- Closes the front end of a spring balancer's pull rod and carries the thread for its eye.
- Datum: the end face of the rod, a steel tube 60 outside and 44 inside. The plug is joined to it for good.
- The eye's flat face seats 16 mm ahead of the datum. Its thread is M30 x 2, 39 deep.
- A radial M6 lock screw comes through the eye 42 mm ahead of the datum, and reaches to 5 mm from the axis.
- At assembly, a guide ring of 60.3 bore slides over the plug onto the rod.
- Pull: 32 kN with the robot's arm upright, 52 kN with it leaning fully forward, at every work cycle.
- Yearly need: 1,500.

A pull of 52 kN that comes and goes calls for a weld through the whole tube wall, so the plug is S355, which welds well. It is turned from bar. A spigot of 43.8, 20 mm long, centres it in the tube. Behind that a 45° bevel rises from 46 to 60 and opens the joint nearly down to the bore. The weld carries 52,000 / 1,307 = 40 MPa.

The body is 60 across, flush with the rod. The guide ring has only 0.15 mm to spare all round, so the weld must be ground flush before the ring can pass over it. Its front face, 16 mm ahead of the tube, is the shoulder that the eye tightens against.

The M30 x 2 thread ends in a relief of 27, the weakest section: 52,000 / 573 = 91 MPa. The stud reaches 35 mm past the shoulder and stays 4 short of the thread's floor in the eye. A cross hole, tapped M6 and 12 deep, takes the lock screw, so the eye can't unscrew as the arm rocks. The eye comes tight at a chance angle, and a hole made beforehand would miss the one in the eye by up to half a turn. So the plug is made without it, and the hole is cut at assembly, with the eye tight on the shoulder: a 6.5 drill spots its place through the eye's own 6.6 hole, then it is drilled 5, 14 deep, and tapped. Eye and plug stay a pair from then on.

The part in CadQuery (millimetres):

```python
"""Rod plug. z runs along the rod toward the eye; the tube's end face, the datum, lies at z = 320."""

import cadquery as cq

edge = 0.5

# The corners (radius, z) of the turned section, with the outer ones chamfered
# bevelled for a butt weld through the whole wall; M30 x 2
ROD_PLUG = [
    (0, 300),
    (43.8 / 2 - edge, 300),
    (43.8 / 2, 300 + edge),
    (43.8 / 2, 320),
    (46 / 2, 320),
    (60 / 2, 327),
    (60 / 2, 336 - edge),
    (60 / 2 - edge, 336),
    (27 / 2, 336),
    (27 / 2, 340),
    (30 / 2 - edge, 340),
    (30 / 2, 340 + edge),
    (30 / 2, 371 - edge),
    (30 / 2 - edge, 371),
    (0, 371),
]
# The hole for the eye's lock screw, at z = 362, is drilled and tapped at assembly, through the tightened eye

result = cq.Workplane("XZ").polyline(ROD_PLUG).close().revolve(360, (0, 0), (0, 1))
```
